The two long beams of a cutting table are open steel tubes, 100 mm wide, 200 mm high and 5 mm thick, with 10 mm outside corner radii. All four ends need closing against dust and slag, and nothing may stand out past the tube's sides, because sheets and trolleys slide along them.

At the loading end, each closure also carries a rubber buffer, 90 × 140 mm and about 1 kg, centred on the tube. One M10 screw through the buffer's middle holds it and reaches 10 mm beyond it. Trolleys knock against the buffer. The inside of the tube can't be reached afterwards. We would like one piece for all ends: 200 a year.

With no access behind it, the plate has to hold the buffer's screw in its own thread. That sets the thickness: 10 mm gives the M10 screw a full diameter of engagement.

The outline copies the tube, 100 × 200 mm with 10 mm corners, so the plate ends flush with the sides. Knocks press the buffer flat against it, and the thread only has to carry the buffer's weight and keep it tight.

S235 welds to the tube and can seal it all round, but a square edge would leave no groove for the weld: the bead would stand out past the sides, and grinding it flush would take most of it away. So the plate has a 3 mm × 45° bevel round its back edge, which is filled with weld and ground flush. The other 2 mm of the tube's wall butt against the plate. The blank is cut by laser, its back edge bevelled, and the centre hole drilled in a jig and tapped. The front outline lies open to the hand, with or without a buffer, and the laser leaves it sharp: it gets a 0.3 mm chamfer before welding and painting. All four ends get the thread, although only two use it: one part number is worth two spare holes, though each needs a short screw to keep dust out. Buffers can be added there later.

The part in build123d (millimetres):

```python
"""End plate."""

import math
from collections import namedtuple
from build123d import *

Holes = namedtuple("Holes", "face spots d depth kind sink pitch", defaults=("drill", None, None))
WAYS = {"+X": (1, 0, 0), "-X": (-1, 0, 0), "+Y": (0, 1, 0), "-Y": (0, -1, 0), "+Z": (0, 0, 1), "-Z": (0, 0, -1)}
CENTRE = [(0, 0)]


def facing(way, x=0, y=0, z=0):
    """The plane through a point that looks along an axis."""
    return Plane((x, y, z), x_dir=(0, 1, 0) if way[1] == "X" else (1, 0, 0), z_dir=WAYS[way])


PITCH = {3: 0.5, 4: 0.7, 5: 0.8, 6: 1, 8: 1.25, 10: 1.5, 12: 1.75, 16: 2, 20: 2.5}
TAP_DRILL = {3: 2.5, 4: 3.3, 5: 4.2, 6: 5, 8: 6.8, 10: 8.5, 12: 10.2, 16: 14, 20: 17.5}
LEAD = 0.5  # lead-in of seats and spigots
EDGE_BREAK = 0.3  # cut edges that lie open to the hand are dressed to this chamfer at the bench, before welding and painting
PLATE_T = 10
DOWEL_SLOT = 2
SIDE_W = 100
SIDE_H = 200
TUBE_R = 10
WELD_BEVEL = 3  # round the back edge: filled with weld, then ground flush with the tube
BUMPER_TAP = Holes(facing("+Z", z=PLATE_T), CENTRE, 10, PLATE_T, "tap")
DOWN = (Align.CENTER, Align.CENTER, Align.MAX)
CUT = Mode.SUBTRACT


def tap_drill(holes):
    return holes.d - holes.pitch if holes.pitch else TAP_DRILL[holes.d]


def tap_run(holes):
    """How far the tap drill goes past the thread."""
    return 3 * (holes.pitch or PITCH[holes.d])


def slot_ends(holes):
    spot = Vector(holes.spots[-1])
    return [spot + spot.normalized() * end * DOWEL_SLOT / 2 for end in (1, -1)]


def drill(*patterns):
    for holes in patterns:
        if holes.kind == "dowel":
            with BuildSketch(holes.face) as slot:
                SlotCenterPoint(holes.spots[-1], slot_ends(holes)[0], holes.d)
            extrude(slot.sketch, amount=-holes.depth, mode=CUT)
            holes = holes._replace(spots=holes.spots[:-1])
        if not holes.spots:
            continue
        with Locations(*(Location(holes.face) * Pos(x, y) for x, y in holes.spots)):
            Cylinder(holes.d / 2, holes.depth, align=DOWN, mode=CUT)
            if holes.kind == "tap":
                Cylinder(tap_drill(holes) / 2, holes.depth + tap_run(holes), align=DOWN, mode=CUT)
            if holes.kind == "bore":
                Cone(holes.d / 2, holes.d / 2 + LEAD, LEAD, align=DOWN, mode=CUT)
            if holes.sink:
                Cylinder(holes.sink[0] / 2, holes.sink[1], align=DOWN, mode=CUT)
            if holes.kind == "jig":
                with Locations((0, 0, -holes.sink[1])):
                    Cone(0, holes.sink[0] / 2, holes.sink[0] / 2 / math.tan(math.radians(59)), align=DOWN, mode=CUT)


def break_edges(piece, bevel=EDGE_BREAK):
    """Chamfers the outline at both ends of an extrusion, the lower one by the bevel."""
    chamfer(piece.edges().group_by(Axis.Z)[0], bevel)
    chamfer(piece.edges().group_by(Axis.Z)[-1], EDGE_BREAK)


def plate(w, h, t, *patterns, r=0, dressed=False, bevel=EDGE_BREAK):
    with BuildPart() as piece:
        with BuildSketch():
            RectangleRounded(w, h, r) if r else Rectangle(w, h)
        extrude(amount=t)
        if dressed:
            break_edges(piece, bevel)
        drill(*patterns)
    return piece.part


result = plate(SIDE_W, SIDE_H, PLATE_T, BUMPER_TAP, r=TUBE_R, dressed=True, bevel=WELD_BEVEL)
```
